- One of a pair that closes round rice and drops it as a ball, longer than wide: 18 g at 0.95 g/cm³, so 19 cm³ between the two.
- Datum: the shaft's axis. The shaft is a hexagon, 12.7 across flats.
- Mating roller: axis 58.5 mm away, turning the opposite way in step. Its lands zigzag along the axis, 1.25 mm either way about a radius of 29.1, at a pitch of 6.
- A feed roller above, 25 mm in radius, has its axis 57.4 away.
- Guide plates at the two ends stand 48.8 apart.
- Each ball takes one 60° step; the pair is driven with 4.7 N m.
- Pulled off by hand and washed daily; staff must be able to tell it from its mate.
- 1,500 a year.

A step of 60° means six pockets. Each is 42 mm long, 22 wide and 11.6 deep in a body of 58.2 mm mean diameter, so two of them enclose the 19 cm³.

The pockets' edges are rounded to 6.35 mm. With sharp corners, neighbouring pockets would run into each other; rounded, they keep at least 3.1 mm between them. End walls of 3 mm are notched, so the ball's ends can spread a little.

HDPE is tough, safe with food and easy to cut. With 11 mm of solid plastic between pocket and bore, a moulding would sink, so the roller is turned, broached and milled.

The turned zigzag is the reverse of the mate's and leaves 0.3 mm between the lands. The body is 48 mm long, 0.4 clear of each guide. The 12.9 mm hexagon bore slides on by hand, at the price of 1.6° of play either way. A round recess, 24 mm wide and 2 deep, marks the front end.

The part in CadQuery (millimetres):

```python
"""Right forming roller."""

from math import sqrt
import cadquery as cq

HEX_BORE = 12.9
FORM_LENGTH = 48
POCKETS, FORM_D, SERRATION, SERRATION_PITCH = 6, 58.2, 2.5, 6
MOULD_FLOOR, MOULD_WIDTH, MOULD_LENGTH, END_FLOOR, END_WIDTH, MOULD_ROUND = 17.5, 22, 42, 24.5, 20, 6.35  # two pockets hold 19 cm3, a ball of 18 g


def forming_profile(hand):
    """The blank: the two hands' serrations run into each other."""
    r, step = FORM_D / 2, SERRATION_PITCH / 2
    ridges = [(r + hand * (-1) ** k * SERRATION / 2, k * step) for k in range(2, round(FORM_LENGTH / step) - 1)]
    return [(r - 0.4, 0), (r, 0.4), (r, 1.5 * step), *ridges, (r, FORM_LENGTH - 1.5 * step), (r, FORM_LENGTH - 0.4), (r - 0.4, FORM_LENGTH)]


def rice_mould():
    """One pocket, opening toward +y, and the notches in its end walls."""
    pocket = (
        cq.Workplane("XY", origin=(0, MOULD_FLOOR, (FORM_LENGTH - MOULD_LENGTH) / 2))
        .box(MOULD_WIDTH, FORM_D - MOULD_FLOOR, MOULD_LENGTH, centered=(True, False, False))
        .edges()
        .fillet(MOULD_ROUND)
    )
    notches = (
        cq.Workplane("XY", origin=(0, END_FLOOR, -1))
        .box(END_WIDTH, FORM_D - END_FLOOR, FORM_LENGTH + 2, centered=(True, False, False))
        .edges("|Z")
        .fillet(MOULD_ROUND)
    )
    return pocket.union(notches)


MARK_D, MARK_DEPTH = 24, 2
hand = 1

roller = (
    cq.Workplane("XZ")
    .polyline([(0, 0), *forming_profile(hand), (0, FORM_LENGTH)])
    .close()
    .revolve(360, (0, 0, 0), (0, 1, 0))
)

mould = rice_mould()
for k in range(POCKETS):
    roller = roller.cut(mould.rotate((0, 0, 0), (0, 0, 1), k * 360 / POCKETS))

roller = roller.cut(cq.Workplane("XY").polygon(6, 2 * HEX_BORE / sqrt(3)).extrude(FORM_LENGTH, both=True))
if hand > 0:
    roller = roller.cut(cq.Workplane("XY", origin=(0, 0, FORM_LENGTH)).circle(MARK_D / 2).extrude(MARK_DEPTH, both=True))

result = roller
```
